**Job:** the core of a digit's pivot in a prosthetic hand. It also lets the frame's two walls be clamped together.

- Datum: one outer wall face, 0; the other is at 30 mm.
- Walls: 2 mm thick, with 4.5 mm holes in line.
- Between them stands a hard sleeve, 26 mm long, 4.5 mm bore. The digit turns on the sleeve, not on this part.
- Each end takes an M3 button-head screw that reaches 5.8 mm into the pin. The head bears on the wall, or on a lug outside it.
- The screws must clamp wall, sleeve and wall, with no gap left.
- Load across the pivot: up to 1.5 kN when the hand is forced open, possibly all at one wall.
- It goes in from the side, through both walls.
- Two per hand, 2,000 a year.

If the pin were as long as the frame is wide, the screws would tighten against its ends and leave the walls loose. It is therefore 29.6 mm long, 0.2 mm short at each end, so the screws pull the walls onto the sleeve.

Its 4.48 mm diameter slips through the 4.5 mm holes. Each end is tapped M3, 7 mm deep, which is more than the screws reach, so they can't bottom. A 2.5 mm hole runs right through and serves both threads.

That leaves a wall of only 0.74 mm round the thread, just where the frame loads the pin. The ring's section is 8.7 mm². If one wall takes the whole 1.5 kN, the shear is 1,500 / 8.7 = 172 MPa. Heat-treated 42CrMo4 bears that easily and holds a good thread.

The pin is turned from bar against a tailstock, then drilled and tapped from both ends.

The part in build123d (millimetres):

```python
"""Pivot pin. It lies along z; z = 0 is its middle, 15 mm from the outer wall face that is the datum."""

from build123d import *

DOWN = (Align.CENTER, Align.CENTER, Align.MAX)
CUT = Mode.SUBTRACT
SLIP = 0.02  # clearance of a pin that locates, or is glued
FRAME_W = 30
PIVOT_D = 4.5
PIVOT_L = FRAME_W - 0.4
PIVOT_THREAD_L = 7


def half_section(points):
    """The half section (r, z) of a turned piece."""
    with BuildSketch(Plane.XZ) as sketch:
        Polygon(*points, align=None)
    return sketch.sketch


r, half = (PIVOT_D - SLIP) / 2, PIVOT_L / 2
with BuildPart() as part:
    revolve(half_section([(0, -half), (r - 0.2, -half), (r, 0.2 - half), (r, half - 0.2), (r - 0.2, half), (0, half)]), Axis.Z)
    with Locations(Location((0, 0, half)), Location((0, 0, -half), (180, 0, 0))):
        Cylinder(1.5, PIVOT_THREAD_L, align=DOWN, mode=CUT)
    Hole(1.25)

result = part.part
```
